Two of these members carry a loader's track frames on its body, which makes 120 a year. Measured from the machine's middle, each passes through both body sides, whose faces lie at 259 and 265 mm, and ends against the frames' inner plates at 345.5 mm; the openings in the sides will be cut to suit, but a floor plate lies 46 mm below the member's axis. When the loaded machine rocks onto its front wheels, each end of the front member takes 15 kN upward at the track's centre, 417.5 mm out, and one of the two members runs through the oil tank, so its joints with the sides must be able to seal.

The load bends the member where it leaves the body: 15 kN × (417.5 - 265) mm = 2.3 kN m. A square tube of 80 × 80 × 5 in S355 has a section modulus of about 33 cm³, so it sees 70 MPa, which leaves room for shocks and for the welds.

It is one piece, 691 long, from frame to frame. The moments from equal loads on the two tracks then balance within the tube, and the thin body sides only take the upward force. Two stubs would put the whole moment into those 6 mm plates.

A square section gives the frames a flat end to weld to and resists twist. Half its height is 40, so it clears the floor by 6. The closed wall has no holes, and a weld round it at each side keeps the oil in. Sawing square to length is all the shaping it needs.

CAD program (build123d, mm):

```python
"""Cross tube."""

from build123d import *

TRACK_Z = 417.5
CHEEK_GAP = 120
INNER_CHEEK_T = 12
CROSS_TUBE = 80
CROSS_TUBE_WALL = 5
width = CROSS_TUBE
height = CROSS_TUBE
wall = CROSS_TUBE_WALL
length = 2 * (TRACK_Z - CHEEK_GAP / 2 - INNER_CHEEK_T)

with BuildPart() as tube:
    with BuildSketch():
        RectangleRounded(width, height, 2 * wall)
        RectangleRounded(width - 2 * wall, height - 2 * wall, wall, mode=Mode.SUBTRACT)
    extrude(amount=length / 2, both=True)

result = tube.part
```
